A stuck cargo vehicle is pulled out backwards by lugs on its rear housing, 194 mm each side of the centre line. The housing's rear face is a flat, vertical 4 mm steel plate from 272 to 511 mm above the ground, with an upright web behind it at each lug. The rope's hook is up to 30 mm across and pulls straight aft with up to 12 kN, the whole loaded weight, possibly on one lug. Mud, salt and knocks are normal, and 600 are needed a year.

The pull has to enter the housing in line with the web, so the lug is a flat plate standing on edge over it and welded to the face. It is laser cut from 10 mm S355 and tumbled, so that its edges don't cut ropes.

The root is 115 mm long, from 345 to 460 mm high, which spreads the pull along the web. The hook's hole is 34 mm, 4 more than the hook. It sits low, where the lug reaches out 68 mm before its corner is rounded. Behind the hole 12.5 mm of plate is left, so 12 kN shears 2 x 12.5 x 10 mm² at 48 MPa. The lug tapers to 32 mm at the top, where there is no hook to carry. Two 14 mm holes stand above the large one.

The part in CadQuery (millimetres):

```python
"""Tow lug. x from the rear housing's face, y from the ground."""

import cadquery as cq

TOW_LUG_T = 10

lug = (
    cq.Workplane("XY")
    .polyline([(0, 345), (0, 460), (-32, 460), (-68, 345)])
    .close()
    .extrude(TOW_LUG_T)
)
lug = lug.edges(cq.selectors.NearestToPointSelector((-32, 460, TOW_LUG_T / 2))).fillet(14)
lug = lug.edges(cq.selectors.NearestToPointSelector((-68, 345, TOW_LUG_T / 2))).fillet(26)

lug = (
    lug.faces(">Z")
    .workplane(origin=(0, 0, 0))
    .pushPoints([(-29, 373)])
    .hole(34)
    .pushPoints([(-19, 411), (-16, 439)])
    .hole(14)
)

result = lug
```
